This is the fixed body of a 5:1 planetary reducer, and its internal gear of 96 teeth, module 1 and 20 degrees, takes the planets' reaction: 1,850 N at each of three meshes. Measured rearward from the machine's mounting face, the planets (36 teeth, on a 30 mm orbit) run from 28.7 to 57.7 mm, a bearing cup Ø100 x 16 starts at 0 and carries 14 kN sideways, and an M102 x 1.5 nut presses on it from the front, starting at -12 mm. The rear cover meets the body at 67.5 mm with a Ø100 spigot 6 mm long, a Ø4 dowel and eight M5 screws on a 116 mm circle. The machine offers a Ø110 H7 bore and four M8 bolts on a 130 mm circle, with their heads toward the gearbox; the planets, 98 mm over their tips, enter from the front, and 2,000 are needed a year.

Pilot, bearing seat and internal gear must share one axis, so they are one piece. It is 42CrMo4, forged near its shape at 2,000 a year, then toughened, turned, milled and broached.

The bore is nowhere under Ø100 except at the teeth. Their roots lie at Ø98.5, so a broach passes, and so do the planets. A groove in front of the teeth gives chips room, and another relieves them behind. The ring's tips are shortened to 0.8 mm to clear the planets' root fillets.

The body is 115 mm square. Corner notches clear the M8 heads by 2 mm and leave 7.3 mm outside the tooth roots. The flange under the bolts is 10 mm thick.

Flank pressure is only about 500 MPa, so the teeth are nitrided and never quenched, and the ring stays round. Pilot and bores are ground with the piece held by its teeth.

The model, in build123d:

```python
"""Housing. Pilot, flange, ring gear and the front cup's seat in one; z = 0 is the mounting face."""

from math import acos, cos, degrees, pi, radians, sin, tan
from build123d import *

PILOT_FACE = 53
MOUNT_FACE = 65
FLANGE_BACK = 75
SEAM = 132.5
PILOT_D, PILOT_PLAY = 110, 0.012  # pilot 110 g6
FRAME, FLANGE_D, BODY_D = 115, 152, 130  # across the flats; over the corners of flange and body
NOTCH_WALL, NOTCH_R = 37.5, 8.5  # room for the mounting bolts' heads
MOUNT_PCD, MOUNT_HOLE = 130, 9  # four M8 bolts
EDGE = 0.3
LEAD = 0.5
SEAM_EDGE = 0.2  # both edges of the seam are broken
ROOT_R = 0.4
TAP_DRILL = {4: 3.3, 5: 4.2, 6: 5, 8: 6.8, 12: 10.2}
DRILL_POINT = 140
MODULE, PRESSURE_ANGLE = 1, 20
SUN_TEETH = 24
PLANET_TEETH = 36
RING_TEETH = SUN_TEETH + 2 * PLANET_TEETH
RING_THINNING = 0.025
RING_ADDENDUM = 0.8  # short, to clear the planets' root fillets
RING_TIP_D = MODULE * (RING_TEETH - 2 * RING_ADDENDUM)
PLANET_W = 29
PLANET_PLAY = 0.3
FRONT_BEARING = (70, 100, 20)
THRUST_WASHER = (16, 29, 1)  # AS 1629
RECESS_L = 0.5
DOWEL_D = 4
DOWEL_L = 10
DOWEL_REAM_L, DOWEL_DRILL, DOWEL_DRILL_L = DOWEL_L / 2, 3.8, 7
JOURNAL_START = MOUNT_FACE
CAGE_START = JOURNAL_START + FRONT_BEARING[2]
FRONT_WALL = 8
WINDOW_START = CAGE_START + FRONT_WALL
WINDOW_L = PLANET_W + 2 * (THRUST_WASHER[2] - RECESS_L) + PLANET_PLAY
WINDOW_END = WINDOW_START + WINDOW_L
HOUSING_BORE = FRONT_BEARING[1]  # for the front cup and the cover's spigot; the broach passes through it
NUT_THREAD = 102
NUT_THREAD_L = 6
THREAD_RELIEF_D, THREAD_RELIEF_W = 102.5, 3
CHIP_ROOM_D, CHIP_ROOM_W, TOOTH_RELIEF_D, TOOTH_RELIEF_W = 103, 3, 101, 3  # before and behind the ring's teeth
COVER_SCREW = (5, 16)
COVER_THREAD_L = 10
COVER_DRILL_L = 13
COVER_SCREWS = [(58, quarter + angle) for quarter in range(0, 360, 90) for angle in (30, 60)]  # radius, angle
COVER_DOWEL = (58, 22.5)
BREAK = ("C", EDGE)
LEAD_IN = ("C", LEAD)
ROOT = ("R", ROOT_R)


def drill_point(d):
    return d / 2 / tan(radians(DRILL_POINT / 2))


HOUSING_OUTSIDE = [
    (PILOT_D - PILOT_PLAY, PILOT_FACE, BREAK), (PILOT_D - PILOT_PLAY, MOUNT_FACE, ROOT), (FLANGE_D, MOUNT_FACE), (FLANGE_D, FLANGE_BACK),
    (BODY_D, FLANGE_BACK), (BODY_D, SEAM)]
THREAD_END = PILOT_FACE + NUT_THREAD_L
HOUSING_INSIDE = [
    (NUT_THREAD, PILOT_FACE), (NUT_THREAD, THREAD_END), (THREAD_RELIEF_D, THREAD_END), (THREAD_RELIEF_D, THREAD_END + THREAD_RELIEF_W),
    (HOUSING_BORE, THREAD_END + THREAD_RELIEF_W, LEAD_IN),
    (HOUSING_BORE, WINDOW_START - CHIP_ROOM_W), (CHIP_ROOM_D, WINDOW_START - CHIP_ROOM_W), (CHIP_ROOM_D, WINDOW_START), (RING_TIP_D, WINDOW_START, LEAD_IN),
    (RING_TIP_D, WINDOW_END, LEAD_IN), (TOOTH_RELIEF_D, WINDOW_END), (TOOTH_RELIEF_D, WINDOW_END + TOOTH_RELIEF_W),
    (HOUSING_BORE, WINDOW_END + TOOTH_RELIEF_W), (HOUSING_BORE, SEAM, LEAD_IN)]


def polar(radius, angle):
    return radius * cos(radians(angle)), radius * sin(radians(angle))


def half_section(outside, inside=None, origin=0):
    """The sketch to revolve about Z, with the station `origin` at z = 0."""
    rows = outside + ([(0, outside[0][1]), (0, outside[-1][1])] if inside is None else inside)[::-1]
    if inside and inside[0][0] == 0:
        rows.append((0, outside[0][1]))
    with BuildSketch() as section:
        Polygon(*[(d / 2, z - origin) for d, z, *_ in rows], align=None)
        for d, z, (kind, size) in (row for row in rows if len(row) == 3):
            corner = section.vertices().sort_by_distance((d / 2, z - origin))[0]
            (chamfer if kind == "C" else fillet)(corner, size)
    return Plane.XZ * section.sketch


def half_tooth(teeth, radius, thinning):
    """Half the angle that an involute tooth spans at this radius."""
    pitch_r, alpha = MODULE * teeth / 2, radians(PRESSURE_ANGLE)
    local = acos(pitch_r * cos(alpha) / radius)
    return degrees((pi * MODULE / 2 - thinning) / (2 * pitch_r) + (tan(alpha) - alpha) - (tan(local) - local))


def ring_gap_points():
    """Radius and angle of the points on one gap of the ring, which has a tooth on +X: three up a flank, the root, three down."""
    pitch_r, middle = MODULE * RING_TEETH / 2, 180 / RING_TEETH
    flank = [(r, half_tooth(RING_TEETH, r, -RING_THINNING)) for r in (RING_TIP_D / 2 - 0.2, pitch_r, pitch_r + 1.05 * MODULE)]
    return [(r, middle - a) for r, a in flank] + [(pitch_r + 1.25 * MODULE, middle)] + [(r, middle + a) for r, a in flank[::-1]]


def ring_gap():
    points = [polar(*point) for point in ring_gap_points()]
    with BuildSketch() as gap:
        with BuildLine():
            for first in (0, 2, 4):
                ThreePointArc(*points[first:first + 3])
            Line(points[-1], points[0])
        make_face()
    return gap.sketch


def teeth_of(gap, teeth):
    return Sketch([face.rotate(Axis.Z, 360 / teeth * k) for k in range(teeth) for face in gap.faces()])


def corner_notches():
    with BuildSketch() as notches:
        with GridLocations(FRAME, FRAME, 2, 2):
            RectangleRounded(FRAME - 2 * NOTCH_WALL, FRAME - 2 * NOTCH_WALL, NOTCH_R)
    return notches.sketch


def seam_edges(piece, z):
    return piece.faces().filter_by(Plane.XY).filter_by_position(Axis.Z, z - EDGE, z + EDGE)[0].outer_wire().edges()


def blind_hole(d, depth, drill_d=None, drill_l=None):
    """Down from z = 0: a chamfered mouth, d to that depth, then the pilot drill with its point."""
    pilot = [(drill_d / 2, -depth), (drill_d / 2, -drill_l)] if drill_d else []
    points = [(0, 0), (d / 2 + EDGE, 0), (d / 2, -EDGE), (d / 2, -depth), *pilot]
    with BuildPart() as hole:
        with BuildSketch(Plane.XZ):
            Polygon(*points, (0, points[-1][1] - drill_point(drill_d or d)), align=None)
        revolve(axis=Axis.Z)
    return hole.part


def tapped_hole(d, depth, drill_l):
    return blind_hole(d, depth, TAP_DRILL[d], drill_l)


def dowel_seat():
    return blind_hole(DOWEL_D, DOWEL_REAM_L, DOWEL_DRILL, DOWEL_DRILL_L)


def spots(places, z):
    return [(*polar(*place), z) for place in places]


rear = SEAM - MOUNT_FACE
cover_hole, dowel_hole = tapped_hole(COVER_SCREW[0], COVER_THREAD_L, COVER_DRILL_L), dowel_seat()
with BuildPart() as housing:
    revolve(half_section(HOUSING_OUTSIDE, HOUSING_INSIDE, MOUNT_FACE), Axis.Z)
    Box(FRAME, FRAME, 2 * SEAM, mode=Mode.INTERSECT)
    extrude(Plane.XY.offset(rear) * corner_notches(), FLANGE_BACK - SEAM, mode=Mode.SUBTRACT)
    chamfer(seam_edges(housing, rear), SEAM_EDGE)
    with Locations(Plane.XY.rotated((180, 0, 0))), PolarLocations(MOUNT_PCD / 2, 4, 45):
        CounterSinkHole(MOUNT_HOLE / 2, MOUNT_HOLE / 2 + EDGE, FLANGE_BACK - MOUNT_FACE, 90)
    with Locations(*spots(COVER_SCREWS, rear)):
        add(cover_hole, mode=Mode.SUBTRACT)
    with Locations(*spots([COVER_DOWEL], rear)):
        add(dowel_hole, mode=Mode.SUBTRACT)
    extrude(Plane.XY.offset(WINDOW_START - MOUNT_FACE) * teeth_of(ring_gap(), RING_TEETH), WINDOW_L, (0, 0, 1), mode=Mode.SUBTRACT)

result = housing.part
```
